The sweeping deck of a cleaning robot is raised by an electric actuator that hangs from this part by an 8 mm cross pin, 171 mm above the chassis plate, and pulls down on it with 500 N, 600 N at most. The actuator's forked end has a slot 4.4 mm wide that reaches 16 mm below the pin; its body is 20 mm deep ahead of the pin's axis, and its rod passes through a hole in the chassis that ends 30 mm ahead of that axis, while a 35 mm high rib crosses the chassis 135 mm ahead. We build 1,000 robots a year, for dry halls.

The load hangs over a hole, so the part has to be a gallows: a foot ahead of the hole and an arm that reaches back over it. One flat 4 mm plate of S235 does this. It fits the 4.4 mm fork directly, and it needs only laser cutting, a drilled pin hole and a weld to the chassis.

The foot runs from 38 to 100 mm ahead of the pin, clear of the hole and the actuator's body. At 600 N its weld line sees 600 × 69 = 41 N m on 4 × 62² / 6 = 2,560 mm³, or 16 MPa. The weakest place is the top of the post, about 38 mm wide, where 600 × 57 = 34 N m gives 36 MPa. Below the pin the arm is 12 mm deep, so it stays 4 mm off the bottom of the fork's slot. The pin hole is 8.2 mm, and the arm's corners are rounded.

The model, in CadQuery:

```python
"""Lift mast, drawn flat: x runs to the rear and y up. The chassis plate's top is y = 214, and the pin is at (-315, 385)."""

import cadquery as cq

PIN_D = 8
LIFT_Y = -315
LIFT_Z = (185, 385)
CHASSIS_Z = 214
PLATE = 4


def outline_plate(points, thickness):
    """A plate through corners (u, v) or (u, v, radius)."""
    plate = cq.Workplane("XY").polyline([p[:2] for p in points]).close().extrude(thickness)
    for u, v, radius in (p for p in points if len(p) > 2):
        corner = cq.selectors.NearestToPointSelector((u, v, thickness / 2))
        plate = plate.edges("|Z").edges(corner).fillet(radius)
    return plate


y, z = LIFT_Y, LIFT_Z[1]
result = (
    outline_plate([(y - 100, CHASSIS_Z), (y - 38, CHASSIS_Z), (y - 38, z - 12, 10), (y + 12, z - 12, 10), (y + 12, z + 14, 10), (y - 70, z + 26, 15)], PLATE)
    .faces(">Z")
    .workplane(origin=(y, z, PLATE))
    .hole(PIN_D + 0.2)
)
```
